Inside the root of a folding drone arm, something must guide the lock pin, lead three wires past the hinge and stop the arm when it is level. All distances run along the arm's axis from the aircraft's middle: the 14 x 12 mm tube starts at 43.5 mm, the body's wall stands at 40.3 mm, and an M3 hinge bolt crosses at 47.5 mm, 1 mm above the axis, about which the arm folds up 90°. The 3.9 mm pin, 26 mm long and 3 mm below the axis, enters the wall by 4 mm under 145 N and draws back 4.6 mm against a spring 3.6 mm across and 16 mm long, moved by a 4 mm stem at 58.5 mm; the 1.8 mm wires lie 2 mm apart and cross the wall 4.4 mm above the axis. A slot in the tube's top, 6.35 mm wide, runs from its inner end to 54.5 mm and lets the wires bend as the arm folds. The yearly need is 1,200.

Bores, a curved wire channel and a stop in one small plug call for PA12 printed from powder. It is printed upright to stay round, and the pin's bore is then reamed to 4 mm.

The plug is 11.9 mm across, bonded into the tube from 43.5 to 80 mm. A 14 mm nose reaches on to the wall. Little more than its lower half remains, because a drooping arm presses there, and the upper half would foul the wall as the arm swings.

The pin's bore ends at 78.3 mm, which seats the spring. A 2 mm hole beyond it lets the loose powder out. The stem's slot ends at 65.1 mm and stops the slider after 4.6 mm. At its other end 1 mm is spare, so the pin can follow wear.

The wires run in a channel 6.4 mm wide, over a rounded ridge that keeps 0.85 mm of nylon between them and the bolt's hole. The web between that hole and the pin's bore is only 0.45 mm.

The part in build123d (millimetres):

```python
"""Root liner."""

import math
from build123d import *

TUBE_D = 14
LINER_D = 11.9
LEAD_IN = 0.5
TUBE_FROM = 43.5
ROOT_LINER = 36.5
LEAD_D = 1.8
CROSS_BOLT_R = 47.5
CROSS_BOLT_RISE = 1
CROSS_BOLT_HOLE = 3.1
ROOT_WALL = 40.3
LOCK_Z = -3
LOCK_BORE = 4
LOCK_L = 26
LOCK_GRIP, LOCK_PULL, LOCK_RESERVE = 4, 4.6, 1  # in its socket, drawn back, and to follow wear
SPRING_L = 16
SLIDER_R = 58.5
SLIDER_STEM = 4
LEAD_SLOT_TO = 54.5
LEAD_Z, LEAD_CHANNEL = 4.4, (6.4, 0.2, 4)  # over the cross bolt; the channel's width, floor and roof
PLAY = 0.3  # between printed pieces
X = Vector(1, 0, 0)
Y = Vector(0, 1, 0)


def facing(point, way, across=None):
    """A place at the point whose z axis points that way."""
    return Location(Plane(origin=point, x_dir=across, z_dir=way))


SLIDER_WAY = (SLIDER_R - LOCK_RESERVE, SLIDER_R + LOCK_PULL)

end, (wide, floor, roof), ridge = TUBE_FROM + ROOT_LINER, LEAD_CHANNEL, LEAD_Z - LEAD_D / 2 - 0.1
with BuildPart() as liner:
    with BuildSketch(Plane.YZ.offset(ROOT_WALL)):
        Circle(TUBE_D / 2)
    extrude(amount=TUBE_FROM - ROOT_WALL)
    with BuildSketch(Plane.XZ):  # the nose clears the wall as it swings down
        Polygon((ROOT_WALL, 0), (ROOT_WALL + 0.6, 2), (TUBE_FROM, 2), (TUBE_FROM, TUBE_D), (ROOT_WALL, TUBE_D), align=None)
    extrude(amount=TUBE_D, both=True, mode=Mode.SUBTRACT)
    with BuildSketch(Plane.YZ.offset(TUBE_FROM)):
        Circle(LINER_D / 2)
    extrude(amount=ROOT_LINER)
    chamfer(liner.edges().group_by(Axis.X)[-1], LEAD_IN)
    with BuildSketch(Plane.XZ) as channel:
        Polygon((TUBE_FROM, 2), (TUBE_FROM + 1.5, ridge), (CROSS_BOLT_R + 2, ridge), (LEAD_SLOT_TO + 1, floor), (end, floor), (end, roof),
                (LEAD_SLOT_TO + 3, roof), (LEAD_SLOT_TO - 1, TUBE_D / 2), (TUBE_FROM, TUBE_D / 2), align=None)
        fillet([v for v in channel.vertices() if math.isclose(v.Z, ridge)], 2)
    extrude(amount=wide / 2, both=True, mode=Mode.SUBTRACT)
    with Locations(facing((ROOT_WALL, 0, LOCK_Z), -X)):
        CounterBoreHole(1, LOCK_BORE / 2, LOCK_L - LOCK_GRIP + SPRING_L)  # the small hole lets the powder out
    with BuildSketch(Plane.XY.offset(LOCK_Z)):
        SlotCenterPoint((sum(SLIDER_WAY) / 2, 0), (SLIDER_WAY[1] - PLAY / 2, 0), SLIDER_STEM + PLAY)
    extrude(amount=-TUBE_D, mode=Mode.SUBTRACT)
    with Locations(facing((CROSS_BOLT_R, 0, CROSS_BOLT_RISE), Y)):
        Cylinder(CROSS_BOLT_HOLE / 2, TUBE_D, mode=Mode.SUBTRACT)

result = liner.part
```
